Two identical plates, 80 mm apart, form the lower arm of a bomb disposal robot. They join the shoulder shaft to the elbow's.

Measured from the shoulder axis along the plate:
- shafts at 0 and 340 mm, each with a 17 mm square end, 9.5 mm long, and a 30 mm clamping washer outside;
- a cross block between the plates, 44 mm long, with M6 threads at 137 and 163 mm on the centre line;
- a strain gauge patch, 14 by 40 mm, on the inner face at 118 mm, which needs a clear strain under load;
- M4 cable clip screws at 105 and 240 mm, 10 mm off the centre line.

The pair carries a bending moment of 170 N·m, nearly constant along its length. The plates may have at most 0.05 mm of play on the shafts, whose squares are 0.04 mm under size. Outdoor use, 120 plates a year.

Each plate takes 85 N·m. A 10 mm plate of 6061-T6, 44 mm wide, has a section modulus of 3,227 mm³, so its edges see 26 MPa. The gauge ends 2 mm short of them and sees up to 24 MPa, or about 350 microstrain. That is easy to read and far from yield. At the rims of the M4 clip holes the stress rises from 12 to some 40 MPa, a seventh of yield. The M6 holes lie on the centre line, where bending stress is nil.

The ends widen to 54 mm rounds, which leaves 18.5 mm of metal beside each square and seats the 30 mm washer fully. Radii of 40 mm blend them into the straight part.

The outline is cut by laser. The squares are only piloted by the beam and then broached, because a lasered edge would not fit the shafts closely enough. The clip holes are tapped in a jig and the plate is anodised.

CAD program (CadQuery, mm):

```python
"""Arm plate."""

import cadquery as cq

LOWER_L = 340
SQUARE = 17
ARM_IN, ARM_T, ARM_W, ARM_END_R, CROSS_AT = 40, 10, 44, 27, 150
CLEARANCE = {2.9: 3.4, 3: 3.4, 4: 4.5, 5: 5.5, 6: 6.6, 8: 9}
CROSS_SCREWS = [(CROSS_AT - 13, 0), (CROSS_AT + 13, 0)]
LOWER_CLIPS = [(105, -10), (240, -10)]
ENDS = [(0, 0), (LOWER_L, 0)]

plate = (
    cq.Workplane("YZ", origin=(ARM_IN, 0, 0))
    .moveTo(LOWER_L / 2, 0)
    .rect(LOWER_L, ARM_W)
    .extrude(ARM_T)
    .pushPoints(ENDS)
    .circle(ARM_END_R)
    .extrude(ARM_T)
)
plate = (
    plate.edges("|X")
    .filter(lambda e: abs(abs(e.Center().z) - ARM_W / 2) < 0.01)
    .fillet(40)
)
plate = plate.pushPoints(ENDS).rect(SQUARE, SQUARE).cutBlind(ARM_T)

# Clearance holes
plate = plate.pushPoints(CROSS_SCREWS).circle(CLEARANCE[6] / 2).cutBlind(ARM_T)

# Threads at their major diameter
plate = plate.pushPoints(LOWER_CLIPS).circle(4 / 2).cutBlind(ARM_T)

result = plate
```
